Design the upright of a welding positioner's driven stand; 40 are built a year. Heights are from its lower end, which stands on a base plate. On the front, a 240 mm round pad with twelve screws on a 180 mm circle is attached at 687 mm; it brings 6.5 kN acting 250 mm ahead of the upright's centre, and 1470 Nm of torque. Two stiffening plates inside, centred at 583 and 791 mm, can be welded only from outside. On the back hang a cabinet, by M8 screws 60 mm either side of the centreline at 422 and 752 mm, and a desk, by two more at 887 mm with the same spacing; an M6 earth screw sits at 419 mm, 10 mm right of centre as seen from behind. Side ribs reach up to 978 mm.

A 200 mm square tube puts solid wall behind the pad's screw circle, whose outermost screws lie 87 mm from the centreline. Overall bending is small: 6500 N x 0.25 m = 1625 Nm on a modulus of about 360 cm³ gives some 4.5 MPa. The 1470 Nm of torque bends the upright sideways and adds at most 4.1 MPa, even without the ribs: some 8.6 MPa in all, at a corner. The 8 mm wall is there for local stiffness and for thread: it gives an M8 screw more than six turns, so cabinet and desk need no nuts inside a closed tube.

The tube is S355, sawn to 980 mm, just above the ribs. Its seam faces the back, away from the pad.

Each side has four 16 mm holes, two at each inner plate's height and 25 mm either side of the middle. Plug welds through them hold the plates where no torch can reach. An 8 mm vent goes through the back. All holes are drilled in a jig, and the column is painted after welding.

The model, in build123d:

```python
"""Head column, drawn with its lower end at z = 0; the constants ending in _Z are heights from the floor, BASE_T below that end."""

import math
from build123d import *

AXIS_Z = 700                        # height of the work axis
BASE_T = 12.7
COLUMN, COLUMN_R, COLUMN_L = 200, 16, 980
COLUMN_WALL = 8
PLATE_T = 7.94
FACE = COLUMN / 2
VENT_D, VENT_X, VENT_Z = 8, -60, 175    # in the head column's back
DIAPHRAGM_Z = (AXIS_Z - 108, AXIS_Z + 100)
PLUG_WELD, PLUG_WELD_Y = 16, (-25, 25)      # holes in the column's sides, under the ribs, through which the diaphragms are held and welded
CAB_Z = 600
CAB_SCREWS = [(x, y) for y in (-165, 165) for x in (-60, 60)]
STAND_EARTH = (10, -168)            # screw through the back into the column
DESK_TILT, DESK_Y, DESK_Z = 20, -183.5, 837
SHELF_T = 4.76
TAB_SCREW = 34
TAB_SCREWS = (-60, 60)
TILT_COS, TILT_SIN = math.cos(math.radians(DESK_TILT)), math.sin(math.radians(DESK_TILT))
SHELF_BACK = (-DESK_Y - FACE - SHELF_T) / TILT_COS
TAB_Z = DESK_Z + SHELF_BACK * TILT_SIN + TAB_SCREW


def box_section(w, h, wall, r, plane=Plane.XY):
    with BuildSketch(plane) as sketch:
        RectangleRounded(w, h, r)
        RectangleRounded(w - 2 * wall, h - 2 * wall, r - wall, mode=Mode.SUBTRACT)
    return sketch.sketch


PLUG_WELDS = [(y, z + PLATE_T / 2 - BASE_T) for z in DIAPHRAGM_Z for y in PLUG_WELD_Y]
COLUMN_TAPS = [*[(x, CAB_Z + y, 8) for x, y in CAB_SCREWS], *[(x, TAB_Z, 8) for x in TAB_SCREWS], (STAND_EARTH[0], CAB_Z + STAND_EARTH[1], 6)]


def column():
    """Square tube, its seam to the back."""
    # the plug welds fill their holes, which are drawn open
    with BuildPart() as tube:
        extrude(box_section(COLUMN, COLUMN, COLUMN_WALL, COLUMN_R), COLUMN_L)
        with Locations(Plane.YZ), Locations(*PLUG_WELDS):
            Cylinder(PLUG_WELD / 2, COLUMN, mode=Mode.SUBTRACT)
    return tube.part


with BuildPart() as tube:
    add(column())
    for x, z, d in [(VENT_X, VENT_Z, VENT_D), *COLUMN_TAPS]:
        with Locations(Plane.XZ.offset(FACE)), Locations((x, z - BASE_T)):
            Hole(d / 2, COLUMN_WALL + 1)

result = tube.part
```
